Seven horizontal steel ties, each 60 mm high, cross the back of a storage rack. Their centres lie between 150 and 1,980 mm above the floor. You are designing the vertical members that turn them into a stiff grid. Six stand behind the ties, at 200, 900 and 1,600 mm either side of the rack's middle.

Full, the rack weighs about 17 t. If it stands 1 in 200 out of plumb, it leans sideways with 0.84 kN, and the grid should take that alone. The grid may not rise above the rack's top at 2,010. Beside one of the outer members, the screws of a cable reel leave 52 mm from the member's centre line. People walk past the back, so mind the edges. That makes 180 a year.

Six members share 0.84 kN, so each takes 140 N. In the tallest bay, 340 mm between ties, that bends it with 140 N x 170 mm = 24 N m, or about 1 MPa. Strength decides nothing here, and plain S235 tube is enough.

I use 100 x 50 x 3, with the broad side across the back. That puts the stiff direction where the rack leans and gives a long weld on every tie. Half the width is 50 mm, so the reel's screws are cleared by 2.

The length is 1,890, from the lowest tie's under edge to the highest one's top at 2,010, so both end ties are welded over their full height. The tube is sawn square and its open ends are broken by 0.3 mm, since a hand can reach them.

The part in CadQuery (millimetres):

```python
"""Back upright, centred on the origin: z = 0 lies 1,065 mm above the floor, and y runs across the rack's back."""

import cadquery as cq

EDGE_BREAK = 0.3  # on cut edges that a hand meets
RACK_Z = (80, 2010)
UPRIGHT = 100
TRACK_TUBE = (40, 80, 5)
LEVELS = range(400, 1681, 320)
TRACK_Z = [z - TRACK_TUBE[1] / 2 for z in LEVELS]
BACK_TIE_TUBE = (60, 40, 3)
BACK_TIE_Z = (RACK_Z[0] + UPRIGHT - BACK_TIE_TUBE[0] / 2, *TRACK_Z, RACK_Z[1] - BACK_TIE_TUBE[0] / 2)
BACK_UPRIGHT_TUBE = (50, UPRIGHT, 3)


def tube(size, length):
    """EN 10219 hollow section; size is (width, height, wall)."""
    w, h, wall = size
    bore = cq.Workplane("XY").box(w - 2 * wall, h - 2 * wall, length).edges("|Z").fillet(wall)
    return cq.Workplane("XY").box(w, h, length).edges("|Z").fillet(2 * wall).cut(bore)


length = BACK_TIE_Z[-1] - BACK_TIE_Z[0] + BACK_TIE_TUBE[0]

result = tube(BACK_UPRIGHT_TUBE, length).faces("|Z").edges().chamfer(EDGE_BREAK)
```
